Behind the wing of a 51 g toy seaplane, this piece closes the fuselage and holds up the middle of the tail. Datum: nose tip y 0, keels z 0.
- Front fuselage: butts at y 128; 37 mm wide, z 22.5 to 51, with an open bay 21 mm wide and a drain slot at the seam that spray must not enter.
- Wing: 11 mm thick at y 128, where its underside is at z 34 and falls 2° aft; trailing edge at y 204. A notch in it is 5 mm wide at y 184 and opens aft 5° a side. The spine goes on from behind.
- Tailplane: y 277 to 350, underside at z 74 at y 300 and rising 2° aft, to be located against sliding and twisting.
- Canopy latch: a plate 14 × 11 × 1.2 mm at y 141, z 52, on a face tilted 3° up aft, with a sleeve 8.8 mm across and a screw below, 6.5 mm deep in all.
- Fingers must reach under the canopy's edges at y 134.
- 50,000 a year.

Steam-moulded expanded polypropylene suits a 51 g aircraft and springs back after knocks. The mould parts on the middle plane, with a side core from above for the latch's recess.

The body runs from 37 mm wide at the seam to 12 mm at y 295 and climbs from the wing to the tailplane. It stays deep behind the wing: 16 × 34 mm at y 230, so tail loads cause little stress there.

It slides over the trailing edge like a clothes peg. A web wedges into the wing's notch and centres it, and a spigot 4 mm long enters the bay and roofs the drain. On top, a saddle takes the tailplane, with a tapered key of 22 × 5 × 2.2 mm against twisting. The latch plate drops into a recess with a well 9.8 mm across. Two hollows, 3 mm deep, let fingertips under the canopy.

The part in CadQuery (millimetres):

```python
"""Spine."""

import math
import cadquery as cq

GLUE = 0.1  # bond line round foam keys and in sockets
KEY_TAPER = 5
EDGE = 1.6  # half thickness of the trailing edges
INCIDENCE = 2
WING_LE, SEAM_Y, WING_TE = 85, 128, 204
WING_Z, WING_UP = 35.5, 9.5
NOTCH_X = 15
WEB_Y, WEB_X = 184, 2.5  # the spine's web wedges into a notch in the trailing edge
FLOAT_X = 75
POD_ROWS = [  # y, half width, bottom z, top z, z of the widest line, fullness
    (0, 1, 32, 34, 33, 0.55), (2, 3.6, 29, 36.5, 33, 0.55), (6, 5.8, 26.5, 39, 33, 0.55), (15, 9.2, 23.5, 42, 33, 0.57),
    (30, 13.6, 21, 46.3, 33, 0.62), (48, 17.5, 20, 49.5, 33, 0.67), (66, 19.5, 20, 51.5, 33, 0.7),
    (85, 20, 20.5, 52.7, 33, 0.7), (108, 19.5, 21.5, 53.8, 33, 0.7), (SEAM_Y, 18.5, 22.5, 54.7, 33, 0.7)]
SPINE_ROWS = [
    POD_ROWS[-1], (146, 17, 23.5, 54.2, 34, 0.68), (162, 14.5, 25, 53.5, 35, 0.63), (176, 12, 26, 54.7, 36, 0.62),
    (200, 9.5, 27.5, 60, 39, 0.64), (230, 8, 33, 66.8, 48, 0.68), (262, 7, 43, 73.3, 58, 0.7),
    (295, 6, 56, 78, 68, 0.7), (320, 4.3, 66, 78, 72, 0.62), (327, 1.8, 70.5, 76, 73, 0.55)]
SILL_Y, SILL_Z, SILL_SLOPE, SILL_L = 34, 46.3, 3, 117  # the flat that the canopy lies on
BAY_W = 21
BAY_FLOOR = 26
BAY_R = 4
SPIGOT_L, SPIGOT_H = 4, 4  # the spine's pilot in the bay; it roofs the drain against spray
FINGER_R, FINGER_DEPTH, FINGER_AT = 7, 3, (15.5, 100, 1)  # hollows for two fingertips under the canopy's tail
TAIL_Z = 77.5
TAIL_UNDER = 3.4
TAIL_END = 350
TAIL_APEX = 277
TAIL_TRIM = 2
TAIL_ROWS = [  # x, z, lean, leading edge, trailing edge, thickness inside and outside the chord
    (FLOAT_X, 50.6, 0, 236, 293, 3.2, 3.2), (73.7, 54.6, 15, 249, 302, 3.1, 3.2), (70.5, 61.2, 26, 267, 316, 3, 3),
    (66.8, 68, 28, 282, 333, 3, 3), (64, 72.8, 40, 289, 344, 3.2, 2.8), (60.3, 76.1, 65, 293, 349, 3.3, 2.5),
    (55, TAIL_Z, 90, 293, TAIL_END, TAIL_UNDER, 2.3)]
SPINE_KEY_Y, SPINE_KEY_L, SPINE_KEY_W, SPINE_KEY_H = 300, 22, 5, 2.2
LATCH_Y = 107
PLATE_W = 14
PLATE_L = 11
PLATE_T = 1.2
SLEEVE_D = 8.8
SIDES = (-1, 1)
CHORD = cq.Location((0, SEAM_Y, WING_Z), (1, 0, 0), -INCIDENCE) * cq.Location((0, -SEAM_Y, 0))
SILL = cq.Location((0, SILL_Y, SILL_Z), (1, 0, 0), SILL_SLOPE)
LATCH = SILL * cq.Location((0, LATCH_Y, 0))
TAIL = cq.Location((0, SPINE_KEY_Y, TAIL_Z), (1, 0, 0), TAIL_TRIM) * cq.Location((0, -SPINE_KEY_Y, -TAIL_Z))


def faired(rows, count):
    """So many rows on smooth curves that pass through the given ones and never overshoot them."""
    steps = [math.hypot(b[0] - a[0], max(abs(v - u) for u, v in zip(a[1:], b[1:]))) ** 0.6 for a, b in zip(rows, rows[1:])]
    rates = [[(v - u) / h for u, v in zip(a, b)] for a, b, h in zip(rows, rows[1:], steps)]
    inner = [[2 * p * q / (p + q) if p * q > 0 else 0 for p, q in zip(a, b)] for a, b in zip(rates, rates[1:])]
    slopes, out = [rates[0], *inner, rates[-1]], []
    for i in range(count):
        s, k = i * sum(steps) / (count - 1), 0
        while k < len(steps) - 1 and s > steps[k]:
            s, k = s - steps[k], k + 1
        t, h = s / steps[k], steps[k]
        out.append([(1 + 2 * t) * (1 - t) ** 2 * a + t * (1 - t) ** 2 * h * p + t * t * (3 - 2 * t) * b + t * t * (t - 1) * h * q
                    for a, b, p, q in zip(rows[k], rows[k + 1], slopes[k], slopes[k + 1])])
    return out


def outline(plane, *curves):
    """A closed wire of Bezier curves on the plane."""
    sketch = cq.Workplane(plane)
    for curve in curves:
        sketch = sketch.bezier(curve)
    return sketch.wire()


def symmetric(plane, *half):
    return outline(plane, *half, *([(-u, v) for u, v in reversed(curve)] for curve in reversed(half)))


def station(y):
    return cq.Plane.named("XZ", (0, y, 0))


def rib(frame, x):
    return cq.Plane(frame * cq.Plane.named("YZ", (x, 0, 0)).location)


def arch_rib(x, z, lean):
    return cq.Plane(origin=(x, 0, z), xDir=(0, 1, 0), normal=(-math.sin(math.radians(lean)), 0, math.cos(math.radians(lean))))


def foil(plane, nose, tail, up, down, crest=None, more=0):
    """A wing section with a round nose and a round trailing edge; more lets it grow all round."""
    crest, edge = crest or nose + 0.38 * (tail - nose), min(EDGE, up, down) + more
    nose, tail, up, down, lift = nose - more, tail + more, up + more, down + more, (up - down) / 4

    def fore(h):
        return [(nose, lift), (nose, 0.2 * lift + 0.8 * h), (nose + min(0.45 * (crest - nose), 2.4 * abs(h - lift)), h), (crest, h)]

    def aft(h, e):
        return [(crest, h), (crest + 0.4 * (tail - crest), h), (crest + 0.75 * (tail - crest), e + 0.4 * (h - e)), (tail - edge, e)]

    end = [(tail - edge, edge), (tail + edge / 3, edge), (tail + edge / 3, -edge), (tail - edge, -edge)]
    return outline(plane, fore(up), aft(up, edge), end, aft(-down, -edge)[::-1], fore(-down)[::-1])


def wing_section(x, more=0):
    return foil(rib(CHORD, x), WING_LE, WING_TE, WING_UP, EDGE, SEAM_Y, more)


def tail_section(x, more=0):
    """The tailplane's section at its middle."""
    _, z, lean, _, *sizes = TAIL_ROWS[-1]
    return foil(cq.Plane(TAIL * arch_rib(x, z, lean).location), TAIL_APEX, *sizes, more=more)


def pod_section(y, half, low, high, mid, full):
    return symmetric(station(y), [(0, low), (full * half, low), (half, mid - full * (mid - low)), (half, mid)],
                     [(half, mid), (half, mid + full * (high - mid)), (full * half, high), (0, high)])


def wedge(half, y0, y1, taper):
    """An upright wedge on the middle plane, so wide at y0 and opening toward y1."""
    wide = half + abs(y1 - y0) * math.tan(math.radians(taper))
    return cq.Workplane("XY").polyline([(half, y0), (wide, y1), (-wide, y1), (-half, y0)]).close().extrude(TAIL_Z)


def wing_room(keep):
    """The room that the wing takes in pod or spine, but for what enters a notch of it."""
    return wing_section(-2 * NOTCH_X, more=GLUE).extrude(4 * NOTCH_X).cut(keep)


def latch_room():
    """The recess and the well for the latch plate."""
    plate = cq.Sketch().rect(PLATE_W + 2 * GLUE, PLATE_L + 2 * GLUE).vertices().fillet(2)
    recess = (
        cq.Workplane(cq.Plane(LATCH))
        .workplane(offset=-PLATE_T)
        .placeSketch(plate)
        .extrude(PLATE_T + 1, taper=-KEY_TAPER)
    )
    well = cq.Workplane("XY", origin=LATCH.toTuple()[0]).circle(SLEEVE_D / 2 + 0.5).extrude(-9)
    return recess.union(well)


def finger_room():
    """The two fingertip hollows, with flat floors."""
    x, y, z = FINGER_AT
    sill = cq.Workplane(cq.Plane(SILL))
    below = sill.workplane(offset=-FINGER_DEPTH).center(0, y).rect(4 * x, 4 * FINGER_R).extrude(-FINGER_R)
    balls = (
        cq.Workplane(cq.Plane(SILL))
        .pushPoints([(side * x, y, z) for side in SIDES])
        .sphere(FINGER_R, direct=(0, 1, 0))
    )
    return balls.cut(below)


saddle = tail_section(-NOTCH_X, GLUE).extrude(-2 * NOTCH_X)

sill_room = (  # the sill runs out behind the latch
    cq.Workplane(rib(SILL, 0))
    .polyline([(0, 0), (SILL_L, 0), (SILL_L + 30, 8), (0, 8)])
    .close()
    .extrude(2 * NOTCH_X, both=True)
)

spigot_wide = BAY_W / 2 - GLUE
spigot_narrow = spigot_wide - SPIGOT_L * math.tan(math.radians(3 * KEY_TAPER))
spigot = (
    cq.Workplane("XY", origin=(0, SEAM_Y, BAY_FLOOR + BAY_R - 0.5))
    .polyline([(-spigot_wide, 0), (-spigot_narrow, -SPIGOT_L), (spigot_narrow, -SPIGOT_L), (spigot_wide, 0)])
    .close()
    .extrude(SPIGOT_H)
)

key = (
    cq.Workplane(cq.Plane(TAIL))
    .workplane(offset=TAIL_Z - TAIL_UNDER - 0.5)
    .center(0, SPINE_KEY_Y)
    .slot2D(SPINE_KEY_L, SPINE_KEY_W, 90)
    .extrude(SPINE_KEY_H + 0.5, taper=2 * KEY_TAPER)
)

spine = (
    cq.Workplane(obj=cq.Solid.makeLoft([pod_section(*row).val() for row in faired(SPINE_ROWS, 24)]))
    .cut(saddle)
    .cut(sill_room)
    .cut(wing_room(wedge(WEB_X - GLUE, WEB_Y + GLUE, WING_TE + 5, KEY_TAPER)))
    .cut(latch_room())
    .cut(finger_room())
    .union(spigot)
    .union(key)
)

result = spine
```
